- Job: lets three motor leads out through a window in the frame, and keeps liquid resin in while it is cast under vacuum from inside.
- Datum: middle of the window, at the floor of its rebate.
- Window: 24 x 11 mm, corner radius 4.5, through a wall that is 3.25 mm thick below the datum in the middle, and up to 5.6 at the front corners. The rebate round it is 1 mm wide and 1.5 deep.
- Leads: 2 mm across, straight through, at 0 and ±8.5 mm along the window and 1.5 mm to the rear of its middle. From 4 mm below the datum they bend aside, one of them low over the window's front rim.
- It is threaded over the leads, then pushed in from outside by hand.
- It stays in the motor, near 90 °C.
- 20,000 a year.

It has to stretch over wires, seal against thin resin and live at 90 °C, so I mould it in silicone.

The shape is a cup. Its plug is 24.4 x 11.4 mm, 0.4 larger than the window, and its 1.4 mm walls give way as a thumb pushes it in. A solid block of that size would be much stiffer, and would leave the leads no room to bend. At 5 mm long it reaches through the wall nearly all round, and a 0.4 mm chamfer leads it in.

A lip 1 mm thick stops it in the rebate and ends 0.5 below the frame's surface, out of the way of the leads' bends.

The floor, 1.4 mm thick, grips the three leads. Holes of the wire's own 2 mm would have no grip, and thin resin would creep out along the leads: I mould them at 1.6 mm, so that the wire stretches each hole by a quarter. The mould is parted under the lip, and its upper half carries the cup's core and the pins for the holes.

CAD program (build123d, mm):

```python
"""Lead grommet. A cup that plugs the frame's window against the resin. Its floor grips the phase leads, which stretch their holes"""

import math
from build123d import *

DRAFT_IN = 3
DRAFT_PLASTIC = 0.6
WINDOW_W, WINDOW_L, WINDOW_R, WINDOW_AT = 24, 11, 4.5, 116.5  # way of the phase leads
WINDOW_SINK_W = 1
GROMMET_WALL, GROMMET_L, GROMMET_LIP, GROMMET_TIGHT = 1.4, 5, 1, 0.4
GROMMET_HOLE = 1.6  # as moulded; the lead stretches it by a quarter
STACK_AT, SHEET_T, SHEETS = 38, 0.5, 144  # a sheet with its varnish; the die gauges the strip, and counts out 72 within 0.25
STACK = SHEETS * SHEET_T
STACK_MID = STACK_AT + STACK / 2
BOBBIN_L = 90
STAR_BOARD_AT = STACK_MID + BOBBIN_L / 2  # it lies on the bobbins
PHASE_PAD_R = 54.5
PHASE_PAD_ANGLES = (81, 90, 99)
PHASE_LEAD_D = 2
PHASE_AT = STAR_BOARD_AT - PHASE_LEAD_D / 2


def polar(r, degrees):
    return r * math.cos(math.radians(degrees)), r * math.sin(math.radians(degrees))


def level(z):
    return Plane.XY.offset(z)


def drafted(outline, height, degrees):
    """The outline drawn up (or down) by that height, narrowing by the draft as it goes; a negative draft widens it."""
    bodies = []
    for face in outline.faces():
        with BuildPart() as body:
            extrude(face, amount=height, dir=(0, 0, 1))
            draft([f for f in body.faces() if abs(f.normal_at().Z) < 0.01], level(face.center().Z), math.copysign(1, height) * degrees)
        bodies.append(body.part)
    return bodies


def sunk(outline, depth, floor_radius, degrees=DRAFT_IN):
    """The rooms of cast pockets, with their draft and a radius round each floor."""
    rooms = drafted(outline, depth, degrees)
    return [room.fillet(floor_radius, room.faces().sort_by(Axis.Z)[0 if depth < 0 else -1].edges()) for room in rooms]


PHASE_PADS = [polar(PHASE_PAD_R, angle) for angle in PHASE_PAD_ANGLES]


def window_outline(grown=0):
    with BuildSketch() as outline:
        RectangleRounded(WINDOW_W + 2 * grown, WINDOW_L + 2 * grown, WINDOW_R + grown)
    return outline.sketch


with BuildPart() as grommet:
    extrude(window_outline(WINDOW_SINK_W + GROMMET_TIGHT / 2), amount=GROMMET_LIP)
    extrude(window_outline(GROMMET_TIGHT / 2), amount=-GROMMET_L)
    chamfer(grommet.faces().sort_by(Axis.Z)[0].edges(), 0.4)
    add(sunk(level(GROMMET_LIP) * window_outline(GROMMET_TIGHT / 2 - GROMMET_WALL), GROMMET_WALL - GROMMET_L - GROMMET_LIP, 0.5, DRAFT_PLASTIC), mode=Mode.SUBTRACT)
    with Locations([(x, WINDOW_AT - PHASE_AT) for x, _ in PHASE_PADS]):
        Hole(GROMMET_HOLE / 2)

result = grommet.part
```
